This part is the feet of a toy robot that folds into a car. It also closes the front of the chassis and carries the caster. Datum: the floor under the rear axle, on the centre line; x left, y to the tail, z up, in mm.

- The chassis floor's top is at z 5.3. It offers two 2.6 holes at x ±19.4, y −79, in cups with rims at z 7.3.
- Two chassis ribs at x ±13, 1.4 thick, stand inside, from y −82.6 to −65.4 and up to z 21. The battery bay's front wall is at y −66.2.
- Hinge cheeks stand at x ±26.4.
- The caster's 2 mm steel pin is vertical at x 0, y −94, with a 3.6 head above. Its yoke bears upward at z 9.9 on a 3.4 collar, and sweeps a radius of 8.5 below z 9.6.
- Folded, the torso comes down to about z 17 above the caster, and its shins to about z 37 above the ankles. A lug of each arm then lies over the toe, down to z 12.9, from y −96.5 to −91.5.

The caster load is about 2 N. Indoor use; 200,000 a year.

The part has to look like two feet, hold a swivel square and fit over ribs, so I make it one hollow ABS moulding. It parts on the sole at z 5.3 and is gated at a toe. The side walls are 1.2 mm and the front skin is 1.4.

It is 52.4 wide, which leaves 0.2 to each cheek. Two bosses land on the cup rims and take thread-forming screws from below, in pilots 7.7 deep, which also keep the tops of the bosses from being lumps.

A bridge between the toes, from z 9.9 to 15.4, carries the caster. The pin runs in a 2.1 hole for 4.5 mm, so 0.1 of play lets it tilt only about 1.3°. The pin's head sinks into a 3.9 counterbore. A pocket around the 4.4 swivel boss, and two more pockets behind it, keep the bridge from becoming a thick lump that would sink. A plain ring and two short pockets would take out too little: the bridge would be 3 mm thick or more beside the ring and 3.2 behind the two pockets. With a hollow that only followed the front skin, its root would be up to 3.9 deep, the toe caps and the pads above them 3 to 3.7 and the ankles 3.3, against walls of 1.2 to 1.4. So the swivel's pocket follows the bridge's sides, about 1.4 inside them, and the two pockets reach back to y −85.5. The hollow comes forward to y −84 behind them and rises into the bridge's root, the toe caps and the steps beside them, the pads and the ankles, round the screw bosses. That leaves about 1.2 to 1.8 in these places, 2 over the swivel's pocket, where the pin's head sinks in, up to 2.8 close to the screw bosses, and only about 0.5 at the foot of each ankle's notch, in a spot 1 wide. The leg's front between the ankles is still up to 2.8 thick, and the middle pad, the bar above it and the insteps are 2.3 to 2.6: they would sink too, and need the same coring before the mould is made. The bridge's two sides, 1.4 by 5.5, still carry the caster easily: its 2 N act at the roller, which can stand 4.5 in front of the pin and so 13.2 from the wall, and bend them at 2 × 13.2 / (2 × 1.4 × 5.5² / 6) = 1.9 MPa. The wall behind the yoke stands 8.7 from the pin, just clear of its sweep.

The model, in build123d:

```python
"""Foot cover. The robot's feet: one hollow cover over the front of the chassis, with toes and the caster's bridge."""

from math import acos, radians, sin, tan
from build123d import *

WALL, SKIN, DRAFT = 1.2, 1.4, 1.0
PILOT_D = 1.8
BOSS_D = 4.6
RUN_D = 2.1
FLOOR_Z = (4.1, 5.3)
FOOT_X, TOE_Y = 26.2, -100
FOOT_SIDE = [(-85, 5.3), (-84.4, 12.4), (-78.6, 15.4), (-75.4, 25, 5), (-70.4, 28), (-68, 32.4), (-65.6, 33), (-64.2, 37.3), (-62.6, 37.3)]
FOOT_RIB = [(-84.2, 12), (-82.4, 18), (-79.6, 20.6), (-78.6, 25.4), (-74.6, 30.4), (-70.6, 32), (-68.6, 35.6), (-64.6, 35.6), (-69, 24), (-76, 12)]
FOOT_PAD = [(-80, 13), (-78.4, 22), (-75, 22.6), (-75, 13)]
LEG_WALL = [(-66.8, 32.4), (-66.2, 36.2), (-65.2, 36.5), (-64, 45.4), (-62.7, 45.4), (-62.5, 32.4)]
INSTEP = [(-78.4, 15), (-76.4, 25.8, 5), (-71, 28.6), (-70, 26), (-75, 15)]
ANKLE = [(11.4, -70.2, 28), (25, -70.2, 28), (12, -65.4, 30), (24.6, -65.4, 30), (15, -66.2, 36.4), (21.6, -66.2, 36.4), (15, -64, 36.4), (21.6, -64, 36.4)]
ANKLE_NOTCH = [(15, -70.6), (21.6, -70.6), (18.3, -67.9)]
ANKLE_WEDGE, ANKLE_WEDGE_X = [(1.5, -71.2, 27.2), (1.5, -69.8, 27.2), (0.2, -68.7, 32.4), (0.2, -67.8, 32.4)], (14.6, 22)
ANKLE_RIVETS = [(16.8, -66.9), (19.8, -66.9)]
PAD_RECESS = [(15, -81), (20.8, -81), (20.8, -78.55), (15, -78.55)]
FOOT_BAR, FOOT_PEAK = [(-74, 25.6), (-73.6, 27.6), (-70.2, 29.2), (-69.6, 27.6)], [(3.6, -70.4, 28.4), (3.6, -69, 28.4), (0.2, -67.8, 34), (0.2, -66.4, 34)]
SOLE = [(12.4, -82), (12.8, -92), (16.2, TOE_Y, 1.5), (25.6, TOE_Y, 1.5), (26.1, -82)]
TOE = [(13.4, -82, 8.5), (25.8, -82, 8.5), (16.8, -98.6, 8.5), (24.8, -98.6, 8.5), (15, -82, 12.8), (24.4, -82, 12.8), (16.4, -91, 11.4), (24, -91, 11.4)]
TOE_CAP = [(14.6, -77, 11), (24, -77, 11), (15.6, -87.4, 11), (23, -87.4, 11), (16.4, -77, 17.2), (22.2, -77, 17.2), (17, -83.4, 15.6), (21.6, -83.4, 15.6)]
TOE_RIDGE = [(19.6, -97, 8.8), (22, -97, 8.8), (17.6, -87, 11.4), (23.2, -87, 11.4), (20, -95, 10.5), (21.6, -95, 10.5), (18.4, -88, 12.3), (22.4, -88, 12.3)]
TOE_STEP = [(10.4, -79), (10.8, -85.6), (16, -86), (16, -79)]
TOE_ROOM = [(14, -83, 5), (24.6, -83, 5), (17.2, -98.2, 5), (24.2, -98.2, 5), (16.2, -83, 10.8), (23.2, -83, 10.8), (17.4, -90.4, 9.8), (23, -90.4, 9.8), (17.8, -97.6, 7.2), (23.8, -97.6, 7.2)]
BRIDGE_POCKET, SWIVEL_POCKET = [(0.7, -85.5), (7, -85.5), (6.1, -89.6), (0.7, -89.6)], [(5.8, -90.5), (4.2, -97.4, 0.6)]
# The hollow rises into the bridge's root, the steps beside the toes, the toe caps, the pads and the ankles, so that none is a lump that sinks
ROOT_ROOM, STEP_ROOM = [(7.3, 4), (7.1, 14)], [(12.1, 4), (12.3, 13.2), (14.2, 13.2), (14.3, 10.9), (22, 10.9), (22, 4)]
CAP_ROOM = [(17, -85.8, 9), (21.6, -85.8, 9), (17, -81.4, 9), (21.6, -81.4, 9), (17, -85.8, 10.6), (21.6, -85.8, 10.6), (17.8, -82.6, 14.3), (20.8, -82.6, 14.3), (17.8, -81.5, 14.5), (20.8, -81.5, 14.5)]
PAD_ROOM = [(-78.9, 13.4), (-78.2, 14.6), (-77.8, 16.3), (-77.1, 17.3), (-77.1, 20.7), (-75.6, 21.3), (-74, 21.3), (-74, 13.4)]
ANKLE_ROOM = [(14.4, -66.9, 31), (22.2, -66.9, 31), (14.4, -63, 31), (22.2, -63, 31), (15.9, -65.3, 35), (20.7, -65.3, 35), (15.9, -63, 35), (20.7, -63, 35)]
FOOT_SCREW = (19.4, -79)
CUP_Z = (6.1, 7.3)
CASTER_Y = -94
BRIDGE_Z = (9.9, 15.4)
SWIVEL_TOP = 14.5
SWIVEL_BOSS_D = 4.4


def spot(axis, u, v, h):
    """The point at (u, v) of a sketch across an axis, h along it. Sketches across x are (y, z), across y (x, z), across z (x, y)."""
    return Vector({"x": (h, u, v), "y": (u, h, v), "z": (u, v, h)}[axis])


def whole(half):
    """A symmetric outline from its half."""
    return [*half, *((-p[0], *p[1:]) for p in reversed(half) if p[0])]


def rect(u0, u1, v0, v1, r=0):
    return [(u0, v0, r), (u1, v0, r), (u1, v1, r), (u0, v1, r)]


def inset(corners, d):
    """The outline moved inward by d. A corner is (u, v) or (u, v, radius)."""
    pts = [Vector(*p[:2]) for p in corners]
    way = 1 if sum(a.cross(b).Z for a, b in zip(pts, pts[1:] + pts[:1])) > 0 else -1
    out = []
    for k, p in enumerate(pts):
        a, b = (p - pts[k - 1]).normalized(), (pts[(k + 1) % len(pts)] - p).normalized()
        q = p + Vector(-a.Y - b.Y, a.X + b.X) * (way * d / (1 + a.dot(b)))
        r = corners[k][2] if len(corners[k]) > 2 else 0
        out.append((q.X, q.Y, r and max(r - d * way * (1 if a.cross(b).Z > 0 else -1), 0.2)))
    return out


def outline(points, radii):
    """A closed wire through the points, its corners rounded."""
    ends = []
    for k, (p, r) in enumerate(zip(points, radii)):
        a, b = (points[k - 1] - p).normalized(), (points[(k + 1) % len(points)] - p).normalized()
        half = acos(max(a.dot(b), -1)) / 2
        ends.append((p + a * (r / tan(half)), p + (a + b).normalized() * (r / sin(half) - r), p + b * (r / tan(half))) if r else (p, None, p))
    edges = []
    for (start, mid, end), after in zip(ends, ends[1:] + ends[:1]):
        if mid is not None:
            edges.append(Edge.make_three_point_arc(start, mid, end))
        edges.append(Edge.make_line(end, after[0]))
    return Wire(edges)


def sketch(axis, corners, h):
    return outline([spot(axis, *p[:2], h) for p in corners], [p[2] if len(p) > 2 else 0 for p in corners])


def prism(axis, corners, a, b, draft=DRAFT):
    """The outline extruded from a to b; the draft narrows it toward b."""
    if not draft:
        return Solid.extrude(Face(sketch(axis, corners, a)), spot(axis, 0, 0, b - a))
    return Solid.make_loft([sketch(axis, corners, a), sketch(axis, inset(corners, abs(b - a) * tan(radians(draft))), b)], ruled=True)


def rib(axis, corners, a, b, base, lean=1, draft=DRAFT):
    """The outline extruded from a to b across the mould's pull: it is that thick where its coordinate number `lean` is `base`, and thins away from there."""
    thin = [abs(p[lean] - base) * tan(radians(draft)) * (1 if b > a else -1) for p in corners]
    radii = [p[2] if len(p) > 2 else 0 for p in corners]
    return Solid.make_loft([outline([spot(axis, *p[:2], h + s * t) for p, t in zip(corners, thin)], radii) for h, s in ((a, 1), (b, -1))], ruled=True)


def post(axis, at, d, a, b, draft=0.6):
    """A round boss, peg or hole of diameter d at a; the draft narrows it toward b."""
    plane, length = Plane(spot(axis, *at, a), z_dir=spot(axis, 0, 0, b - a)), abs(b - a)
    if not draft:
        return Solid.make_cylinder(d / 2, length, plane)
    return Solid.make_cone(d / 2, d / 2 - length * tan(radians(draft)), length, plane)


def bore(axis, at, d, a, b):
    return post(axis, at, d, a, b, 0)


def pilot(axis, at, a, b, d=PILOT_D):
    """A pin or screw hole from a to b, with a lead-in at its mouth; a deep screw hole has draft."""
    hole = post(axis, at, d + 0.1, a, b) if d == PILOT_D and abs(b - a) > 6 else bore(axis, at, d, a, b)
    return hole + post(axis, at, d + 0.5, a, a + (0.3 if b > a else -0.3), 45)


def facets(*points):
    """The faceted block that the points span."""
    return Solid(ConvexPolyhedron(points, mode=Mode.PRIVATE).shell())


def flipped(shape):
    return shape.mirror(Plane.YZ)


def pair(*shapes):
    return [*shapes, *map(flipped, shapes)]


def cut(*shapes):
    add(list(shapes), mode=Mode.SUBTRACT)


room = [(y, z - 3 if z < 7 else z, r) for y, z, r in inset(FOOT_SIDE + [(-60, 37.3), (-59, 5.3)], SKIN)]
z0 = FLOOR_Z[1]
with BuildPart() as foot:
    add(rib("x", FOOT_SIDE + [(-62.2, z0)], -FOOT_X, FOOT_X, z0, draft=0.6))
    add(rib("x", LEG_WALL, -11, 11, 32.4))
    add([*pair(rib("x", FOOT_RIB, 6.2, 8.8, 12), rib("x", FOOT_PAD, 13, 22.8, 13)), rib("x", [(y + 0.6, z - 1) for y, z in FOOT_PAD], -7, 7, 12)])
    add(pair(rib("x", INSTEP, 10.4, 25.8, 15), facets(*ANKLE)))
    add(pair(prism("z", SOLE, z0, 8.6, 2), facets(*TOE), facets(*TOE_CAP), facets(*TOE_RIDGE), prism("z", TOE_STEP, z0, 14.6, 2)))
    add([rib("x", FOOT_BAR, -7, 7, 25.6), facets(*whole(FOOT_PEAK)), *pair(*(post("z", at, 1.2, 33.4, 35.8, 4) for at in ANKLE_RIVETS))])
    add(pair(*(facets(*whole(ANKLE_WEDGE)).moved(Pos(x, 0, 0)) for x in ANKLE_WEDGE_X)))
    add([prism("z", whole([(9, -81), (8.6, -85.4), (5.4, CASTER_Y - 4.8, 2)]), *BRIDGE_Z, 3), prism("z", rect(-8.6, 8.6, -85.3, -83), BRIDGE_Z[0], z0)])
    bosses = pair(post("z", FOOT_SCREW, BOSS_D, CUP_Z[1], 24, -0.6))
    cores = [rib("y", whole(ROOT_ROOM), -84, -82.6, 4), *pair(rib("y", STEP_ROOM, -84.2, -80.4, 4), facets(*CAP_ROOM), rib("x", PAD_ROOM, 14.4, 21.4, 13), facets(*ANKLE_ROOM))]
    cut((rib("x", room, -FOOT_X + WALL, FOOT_X - WALL, 3, draft=0.6) + cores) - bosses)
    cut(*pair(facets(*TOE_ROOM), prism("z", BRIDGE_POCKET, BRIDGE_Z[0], BRIDGE_Z[1] - SKIN)))
    cut(rib("x", [(-66.6, 4), (-66.3, 22), (-60, 22), (-59, 4)], -30, 30, 4, draft=0))  # room for the battery bay
    cut(*pair(pilot("z", FOOT_SCREW, CUP_Z[1], CUP_Z[1] + 7.7)))  # deeper than the screws need, to core the bosses' tops
    swivel = (0, CASTER_Y)
    cut(prism("z", whole(SWIVEL_POCKET), BRIDGE_Z[0], BRIDGE_Z[1] - 2) - post("z", swivel, SWIVEL_BOSS_D, BRIDGE_Z[0], BRIDGE_Z[1], -0.6))
    cut(bore("z", swivel, RUN_D, *BRIDGE_Z), bore("z", swivel, 3.9, SWIVEL_TOP - 0.1, BRIDGE_Z[1]))
    cut(*pair(prism("z", ANKLE_NOTCH, 38, 30.6, 0.6), prism("z", PAD_RECESS, 23, 17.6, 0.6)))

result = foot.part
```
